In a small toy quadcopter, a lithium pouch cell lies in a box under the circuit board, and something has to hold it down on the box's floor. The pouch is 16 x 15 mm in plan, and its top is 3.25 mm below the board; with age it may swell by 0.5 mm. Measured from the pouch's centre, two soldered pins stick 0.8 mm down from the board at x = -1.9 and -0.6, y = 5.95 mm, and they must never reach the foil. When the cell is changed, the board has to lift away freely. Yearly need: 200,000.

The gap changes as the cell ages, so the part has to be a soft spring that presses without hurting the foil. Foam does that, and a plain block can be die-cut from adhesive tape.

I make it 4.5 mm thick. In a gap of 3.25 mm it is squeezed 28%, and with the cell swollen by 0.5 mm, 39%. It therefore always presses and still has room to give. Under the pins 2.45 mm of foam remains, or 1.95 mm on a swollen cell.

In plan it is 14 x 14 mm with 0.5 mm corners. That covers most of the pouch and reaches 0.9 mm past the pins, yet stays inside the pouch's edges. Only the cell's side is adhesive; the bare face rests on the board and lets go when the board is lifted.

The part in CadQuery (millimetres):

```python
"""Cell pad."""

import cadquery as cq

PAD_L, PAD_W, PAD_T, FOAM_CORNER = 14, 14, 4.5, 0.5  # squeezed 28 %, or 39 % once the cell has swollen 0.5
length = PAD_L
width = PAD_W
thickness = PAD_T

result = (
    cq.Workplane("XY")
    .rect(length, width)
    .extrude(thickness)
    .edges("|Z")
    .fillet(FOAM_CORNER)
)
```
